Two crank shafts lift a deck together, joined by chain. The rear shaft must be set to exactly the same angle as the front one, yet its 20-tooth sprocket meets the chain only in whole teeth. Design the hub between that sprocket and the shaft. The datum is the inner ring of the shaft's bearing, which the hub butts against. The shaft is 44.45 mm, with a 14 x 9 mm key standing 3.5 mm out. The sprocket has a 60 mm bore and is 35.6 mm long. Its flat inboard face lies 43.9 mm from the datum, with eight M6 threads on a 72 mm circle. Torque is 290 N m at most. A fitter sets the angle from the inboard side, with the chain on. 150 a year.

A tooth is 360 / 20 = 18 degrees, so the hub must offer any angle within that range. Its flange has eight curved slots, each giving 18 degrees of swing, through which M6 screws pull the sprocket against it. The heads face inboard, where the fitter can reach them.

Friction holds the setting. Eight screws at about 9.7 kN, with a friction of 0.2 at 36 mm radius, hold 560 N m against 290 N m.

The flange is 90 mm across and 12 mm thick. A 59.95 mm barrel centres the sprocket and runs on to the bearing, making the hub 55.9 mm long. About 3 mm of metal remains at the keyway's corners. The slots leave the key's line free for an M6 set screw in the flange's rim.

The hub is C45. Barrel, bore and clamping face are turned in one chucking, so the sprocket runs true. Then the slots are milled and the keyway broached.

CAD program (CadQuery, mm):

```python
"""Timing hub, keyed to the rear shaft. z = 0 is the flange's inboard face, under the screw heads; the barrel's end at z = 55.9 butts against the bearing's inner ring."""

import math
import cadquery as cq

WALL = 9.53
CLEAR = {3: 3.4, 4: 4.5, 5: 5.5, 6: 6.6, 8: 9.0, 10: 11.0}
LEAD_IN = 0.5
INNER_X = 290
CHAIN_10B = (15.875, 10.16, 14.7, 9.65, 17.4, 9)
ROW_PITCH = 16.59  # Both lift chains are duplex, 10B-2
DUPLEX_W = ROW_PITCH + CHAIN_10B[5]
SHAFT_TEETH = 20
LONG_CHAIN_X = 251.5  # The middle of a chain's outer row
LONG_TEETH_X = LONG_CHAIN_X + CHAIN_10B[5] / 2 - DUPLEX_W
LIFT_SHAFT_D, LIFT_BORE = 44.45, 44.5
LIFT_KEY = (14, 9, 5.5)
KEYWAY_PLAY, KEYWAY_ROOM = 0.05, 0.3
BEARING_RING_L, BEARING_RING_END = 41.2, 6
LIFT_HUB_X = INNER_X + WALL + BEARING_RING_END - BEARING_RING_L
TIMING_BORE, TIMING_PLAY, TIMING_FLANGE_D, TIMING_FLANGE_T, TIMING_BOSS_L, TIMING_BC, TIMING_SCREWS = 60, 0.05, 90, 12, 10, 72, 8
TIMING_X = LONG_TEETH_X - TIMING_BOSS_L - TIMING_FLANGE_T


def polar(radius, angle):
    return radius * math.cos(math.radians(angle)), radius * math.sin(math.radians(angle))


def arc_slot(radius, middle, swing, width, depth):
    """A round-ended slot along an arc about the z axis."""
    start, end = middle - swing / 2, middle + swing / 2
    inner, outer = radius - width / 2, radius + width / 2
    return (
        cq.Workplane("XY")
        .moveTo(*polar(outer, start))
        .threePointArc(polar(outer, middle), polar(outer, end))
        .tangentArcPoint(polar(inner, end), relative=False)
        .threePointArc(polar(inner, middle), polar(inner, start))
        .tangentArcPoint(polar(outer, start), relative=False)
        .close()
        .extrude(depth)
    )


def key_top(shaft, key):
    return shaft / 2 - key[2] + key[1]


length, barrel, flange_r, swing = LIFT_HUB_X - TIMING_X, (TIMING_BORE - TIMING_PLAY) / 2, TIMING_FLANGE_D / 2, 360 / SHAFT_TEETH
bore = LIFT_BORE / 2

hub = (
    cq.Workplane("XZ")
    .polyline([
        (bore, LEAD_IN), (bore + LEAD_IN, 0),
        (flange_r - LEAD_IN, 0), (flange_r, LEAD_IN),
        (flange_r, TIMING_FLANGE_T - LEAD_IN), (flange_r - LEAD_IN, TIMING_FLANGE_T),
        (barrel, TIMING_FLANGE_T),
        (barrel, length - 1), (barrel - 1, length),
        (bore + LEAD_IN, length), (bore, length - LEAD_IN),
    ])
    .close()
    .revolve(360, (0, 0), (0, 1))
)

slot = arc_slot(TIMING_BC / 2, 180 / TIMING_SCREWS, swing, CLEAR[6], TIMING_FLANGE_T)
for k in range(TIMING_SCREWS):
    hub = hub.cut(slot.rotate((0, 0, 0), (0, 0, 1), k * 360 / TIMING_SCREWS))

# A keyway toward +x, and the thread for a set screw over it
keyway = cq.Workplane("XY").box(
    key_top(LIFT_SHAFT_D, LIFT_KEY) + KEYWAY_ROOM, LIFT_KEY[0] + KEYWAY_PLAY, length, centered=(False, True, False)
)
set_screw = (
    cq.Workplane("YZ", origin=(LIFT_SHAFT_D / 2, 0, TIMING_FLANGE_T / 2))
    .circle(6 / 2)
    .extrude(TIMING_FLANGE_D / 2 - LIFT_SHAFT_D / 2)
)
hub = hub.cut(keyway).cut(set_screw)

result = hub
```
